A suction fan sits over the slotted aluminium roof of a cotton hopper, and this part closes the space between. From the fan's axis, x right and y forward, three aluminium hoops, 8 mm thick and 60 high, cross the roof; they begin at y = -266, -16 and 234. The slots lie in the two bays between them, within x = ±197. The roof is flat to x = ±380. The fan has a 150 mm inlet and M8 screws at (215, 195), (-215, 195), (-215, -195) and (226, -70), weighs 17.5 kg and draws 7 kPa. Its casing reaches 230 mm to the left. A hand must get into each bay for cleaning, with the fan in place. 20 a year.

The hoops already form three walls of the space, so the part only has to add a lid and the ends. It is one sheet of 3 mm 5052 aluminium, 618 x 508 mm, resting on all three hoops and welded to them. Four flanges fold down 60 mm and shut the ends of the two bays.

Between hoops the sheet spans 242 mm. At 7 kPa that is 51 N mm per millimetre of width, or 34 MPa.

The inlet hole straddles the middle hoop, so both bays are drawn. Four 11 mm holes take M8 rivet nuts, as 3 mm is too thin to tap.

The sheet reaches 368 mm to the left, past the fan. There it has a 90 x 180 mm hand hole for each bay, and four holes for M6 clinch nuts that hold a lid.

The part in CadQuery (millimetres):

```python
"""Plenum. z = 0 is its underside, which lies on the three front hoops; its flanges shut the two bays between them. The fan's axis is at x = 0, y = 396."""

import math
import cadquery as cq

FIT_UP = 0.04  # what each sheet edge stands back from a welded seam
CLINCH_HOLE = 8.7  # for an M6 self-clinching nut


def grid(xs, ys):
    return [(x, y) for x in xs for y in ys]


def pair(half):
    return (-half, half)


RIVNUT_D = 11
STIFFENER = 8
HOOP_W = (45, 50, 60)
HOOPS_Y = range(-870, 631, 250)
PLENUM, PLENUM_X, FAN_INLET, FAN_HOLES = 3, (-368, 250), 150, [(215, 195), (-215, 195), (-215, -195), (226, -70)]
BEND_R = 4  # inner bend radius
FAN_AT = (0, 396)
PLENUM_LID_AT = (-296, HOOPS_Y[-2] + STIFFENER / 2)
PLENUM_HOLES = grid([0], (-230, -22, 22, 230))
HAND_HOLE, HAND_HOLES_Y = (45, 90), pair(126)  # under that lid, one into each bay of the screen


def shifted(points, by):
    return [(x + by[0], y + by[1]) for x, y in points]


def flange(x, way, y0, y1):
    """A flange with its bend, hanging from the sheet's edge at x; way is the sign of its outer side."""
    outer, diagonal = BEND_R + PLENUM, math.sqrt(0.5)
    cx, cz = x - way * BEND_R, -BEND_R
    bottom = -HOOP_W[2] + FIT_UP
    return (
        cq.Workplane("XZ", origin=(0, y1, 0))
        .moveTo(cx, PLENUM)
        .threePointArc((cx + way * outer * diagonal, cz + outer * diagonal), (x + way * PLENUM, cz))
        .lineTo(x + way * PLENUM, bottom)
        .lineTo(x, bottom)
        .lineTo(x, cz)
        .threePointArc((cx + way * BEND_R * diagonal, cz + BEND_R * diagonal), (cx, 0))
        .close()
        .extrude(y1 - y0)
    )


ys = HOOPS_Y[-3:]
x0, x1 = PLENUM_X[0] + BEND_R, PLENUM_X[1] - BEND_R
y0, y1 = ys[0] + FIT_UP, ys[-1] + STIFFENER - FIT_UP

part = cq.Workplane("XY", origin=(x0, y0, 0)).box(x1 - x0, y1 - y0, PLENUM, centered=False)
for x, way in zip(PLENUM_X, (-1, 1)):
    for a, b in zip(ys, ys[1:]):
        part = part.union(flange(x, way, a + STIFFENER + FIT_UP, b - FIT_UP))

hand_holes = (
    cq.Workplane("XY")
    .pushPoints(shifted(grid([0], HAND_HOLES_Y), PLENUM_LID_AT))
    .box(2 * HAND_HOLE[0], 2 * HAND_HOLE[1], 16)
    .edges("|Z")
    .fillet(20)
)
part = part.cut(hand_holes)

for points, d in (
    ([FAN_AT], FAN_INLET),
    (shifted(FAN_HOLES, FAN_AT), RIVNUT_D),
    (shifted(PLENUM_HOLES, PLENUM_LID_AT), CLINCH_HOLE),
):
    part = part.cut(cq.Workplane("XY").pushPoints(points).circle(d / 2).extrude(8, both=True))

result = part
```
